This lever presses a roller against a driven one and lets the operator open the gap to thread paper. It swings 2 mm above a flat plate.

Take the pivot as origin, with x toward the pressed roller:
- A 10 mm steel pivot pin is pressed into the lever from above.
- The roller stands on a pin at (50, 0), with an M6 threaded foot 9.5 mm long.
- A spring pushes with 54 N, square to a line that leaves the pivot at 105° from x, 28 mm out.
- A sprung latch with an M10 × 1 body and a knob sits at (45, 48). It drops into the plate after 18° of opening.
- A bearing housing 36 mm across and 16 mm high stands on the plate at (50, -26.8).

The roller's 30 N act 41 mm above the lever's middle. The paper runs from 22 mm above the plate. We need 40 a year, for damp surroundings.

All four connections lie in one plane, so the lever is a flat 10 mm plate of 6061, laser-cut. The thickness comes from the roller pin's foot: its 9.5 mm stud must not stick out below. The top then lies 12 mm above the plate, well under the paper.

Three arms join pivot, roller, latch and spring. They are 16 mm wide because of the bearing housing: 26.8 - 18 - 8 leaves 0.8 mm beside the roller pin, and 18 mm wide arms would touch. Pivot and latch, with their larger holes, get 20 mm bosses.

The spring's tail runs on past the 28 mm point, so most of the spring's end bears on a straight edge.

The roller force twists the main arm with 30 N × 41 mm = 1.2 N m, about 3 MPa. At the knob, opening starts at 54 × 28 ÷ 66 = 23 N, light enough for one hand.

The pivot hole is reamed and has a 0.5 mm lead-in on top. The other two holes are tapped.

The part in FreeCAD (millimetres):

```python
"""Pinch lever. The roller stands at its knee and the catch at its end; the spring bears on its tail."""

import math
import FreeCAD as App
import Part
from FreeCAD import Vector

LEAD_IN = 0.5  # chamfer of reamed holes


def polar(r, angle, about=Vector(0, 0, 0)):
    """The place at a radius and an angle from another."""
    return about + Vector(r * math.cos(math.radians(angle)), r * math.sin(math.radians(angle)), 0)


PIN_D = 10
LEVER_ARM = 50
LEVER_R = 8
LEVER_T = 10
PIVOT_BOSS = 20
TAIL_ANGLE = 105
SPRING_ARM = 28
LEVER_HANDLE = Vector(45, 48, 0)
CATCH_THREAD = 10


def arm(start, end, end_r):
    """A straight bar between two places, rounded at its end."""
    along = start - end
    bar = Part.makeBox(along.Length, 2 * LEVER_R, LEVER_T, Vector(0, -LEVER_R, 0))
    shape = bar.fuse(Part.makeCylinder(end_r, LEVER_T))
    angle = math.degrees(math.atan2(along.y, along.x))
    shape.Placement = App.Placement(end, App.Rotation(Vector(0, 0, 1), angle))
    return shape


pivot = Vector(0, 0, 0)
knee, tail = Vector(LEVER_ARM, 0, 0), polar(SPRING_ARM + 3, TAIL_ANGLE)

lever = Part.makeCylinder(PIVOT_BOSS / 2, LEVER_T).multiFuse([
    arm(pivot, knee, LEVER_R),
    arm(knee, LEVER_HANDLE, PIVOT_BOSS / 2),
    arm(pivot, tail, LEVER_R),
]).removeSplitter()

for place, size in ((pivot, PIN_D), (knee, 6), (LEVER_HANDLE, CATCH_THREAD)):
    lever = lever.cut(Part.makeCylinder(size / 2, LEVER_T, place))
lever = lever.cut(Part.makeCone(PIN_D / 2, PIN_D / 2 + LEAD_IN, LEAD_IN, Vector(0, 0, LEVER_T - LEAD_IN)))

result = lever
Part.show(result)
```
